Design the leg that joins a track frame's bearing hub to the beam below it, on a small tracked beach cleaner. Origin: the sprocket axis in the track's middle plane; x outboard, y along the track, z up, in mm.

The hub is a steel tube of 80 outside diameter along the axis, from x 49 to 149. The beam's flat top is at z -205, 100 wide about x = 0, with a 10 mm vent at y 191 that must open into the leg. Between hub and beam turns the sprocket, 378 in diameter, from x -20 to 20.

At worst each of the frame's two legs carries 3.4 kN upward and, at the hub, a bending moment of 680 N m across the track. We need two of this one to a machine, 120 a year, for salt and sand.

The leg has to start outboard of the sprocket and end under it, so it needs one bend. A round tube bends cleanly and copes neatly to a round hub. I use 50 × 3 in S235.

It bends most at the hub. The tube's modulus is at least 4,650 mm³, so 680 N m gives about 146 MPa, against the 235 at which S235 yields.

From the hub it runs down at 43° from the vertical, which brings it to y 191. A 38° bend at 110 mm radius then turns it inward to the beam's middle, and passes the sprocket's rim with about 15 mm to spare.

The top is coped to 80 mm and the foot is milled level, so both ends seat fully for welding. The open foot covers the beam's vent. It is powder-coated with the frame.

The part in OpenSCAD (millimetres):

```openscad
// Leg A. From the frame's hub, down and inward to the beam. The origin is on the sprocket's axis, in the middle of the track.

$fn = 192;
eps = 0.01;

AXLE_Z = 375;
BEAM_TOP = 170;
FRAME_HUB_D = 80;
FRAME_HUB_FROM = 49;
FRAME_HUB_L = 100;
LEG_D = 50;
LEG_WALL = 3;
LEG_SPREAD = 43;
LEG_BEND = 38;
LEG_RADIUS = 110;
LEG_START = 28;

LEG_OUT = FRAME_HUB_FROM + FRAME_HUB_L / 2;
LEG_REACH = (AXLE_Z - BEAM_TOP) / cos(LEG_SPREAD);
LEG_KNEE = LEG_RADIUS * tan(LEG_BEND / 2);
LEG_FEEDS = [
    round(LEG_REACH - LEG_OUT / tan(LEG_BEND) - LEG_KNEE - LEG_START),
    round(LEG_OUT / sin(LEG_BEND) - LEG_KNEE + 39)
];

module ring(outer, inner) {
    difference() {
        circle(d = outer);
        circle(d = inner);
    }
}

module section() {
    ring(LEG_D - 0.3, LEG_D - 2 * LEG_WALL);  // at the low limit of the tube
}

// The bent tube, going up along z and then over towards -x.
module tube() {
    translate([0, 0, LEG_START])
        linear_extrude(LEG_FEEDS[0] + eps)
            section();

    translate([-LEG_RADIUS, 0, LEG_START + LEG_FEEDS[0]]) {
        rotate([90, 0, 0])
            rotate_extrude(angle = LEG_BEND)
                translate([LEG_RADIUS, 0])
                    section();

        rotate([0, -LEG_BEND, 0])
            translate([LEG_RADIUS, 0, -eps])
                linear_extrude(LEG_FEEDS[1] + eps)
                    section();
    }
}

difference() {
    translate([LEG_OUT, 0, 0])
        rotate([180 + LEG_SPREAD, 0, 0])
            tube();

    // coped to the hub
    rotate([0, 90, 0])
        cylinder(d = FRAME_HUB_D, h = 400, center = true);

    // cut level at the top of the beam
    translate([-300, -300, BEAM_TOP - AXLE_Z - 100])
        cube([600, 600, 100]);
}
```
